In the column of a small flying vehicle, one bay carries two batteries and a position beacon on its outside, with cables running up the middle. We need the body they are strapped to. The bay is 158 mm high between two plates, and its floor is z = 0. Four 12 mm tubes pass through at (±47, ±47). The batteries, 24 x 22 x 120 mm and 110 g each, stand at left and right with their middles at y = -27. Their leads go inward at y = -21.5, z = 138. The beacon, 70 x 16 x 148 mm and 70 g, stands at the front, its lead entering at the middle at the same height. Two 14 mm straps go round everything from z = 26 and z = 91. A hard landing loads each battery with about 20 N. One a year.

The tubes can do the locating. I make a square sleeve, 88 mm wide, whose four corners are hollowed to fit round them with 0.1 mm of play. It can't turn or shift, and the plates above and below hold it in height, so it needs no screws.

The loads are small and spread by the straps, so a 1.8 mm wall is enough. That leaves an open middle for the cables. Printing suits a single hollow piece like this, and ASA tolerates warm batteries.

Each wall has two diamond windows, 54 mm across their corners, to save weight. A smaller diamond at z = 138 passes the leads. On the side walls it is offset to y = -21.5, where the battery leads arrive. The edges of a diamond rise at 45°, so the sleeve prints upright without supports.

The model, in CadQuery:

```python
"""Battery core. A square sleeve that nests between the rails; the small packs and the beacon are strapped to it, and the harness runs inside."""

import cadquery as cq

BULKHEAD_ZS = (790, 960, 1120)  # undersides
THIN = 1.8
SLIP = 0.3  # play of printed pockets
RAIL_X = 47
RAIL_D = 12
BULKHEAD_T = 12
CORE_W, CORE_WINDOW, CORE_WINDOW_ZS, CORE_PORT, CORE_PORT_Z = 88, 54, (33, 93), 24, 138
SIDE_PACK = (24, 22, 120)
SIDE_PACK_Y = -27  # set forward, to balance weight at the back of the vehicle
SIDE_LEAD_Y = SIDE_PACK_Y + SIDE_PACK[1] / 4  # where their leads leave them

RAIL_SPOTS = [(x, y) for x in (-RAIL_X, RAIL_X) for y in (-RAIL_X, RAIL_X)]
CORE_H = BULKHEAD_ZS[1] - BULKHEAD_ZS[0] - BULKHEAD_T


def notched_block(width, notch_radius):
    return (
        cq.Workplane("XY")
        .rect(width, width)
        .extrude(CORE_H)
        .pushPoints(RAIL_SPOTS)
        .circle(notch_radius)
        .extrude(CORE_H, combine="cut")
    )


core = notched_block(CORE_W, RAIL_D / 2 + SLIP / 3).cut(
    notched_block(CORE_W - 2 * THIN, RAIL_D / 2 + SLIP / 3 + THIN)
)
for plane, port in (("XZ", 0), ("YZ", SIDE_LEAD_Y)):
    windows = (
        cq.Workplane(plane)
        .pushPoints([(0, z) for z in CORE_WINDOW_ZS])
        .polygon(4, CORE_WINDOW)
        .extrude(CORE_W, both=True)
    )
    ports = (
        cq.Workplane(plane)
        .center(port, CORE_PORT_Z)
        .polygon(4, CORE_PORT)
        .extrude(CORE_W, both=True)
    )
    core = core.cut(windows).cut(ports)

result = core
```
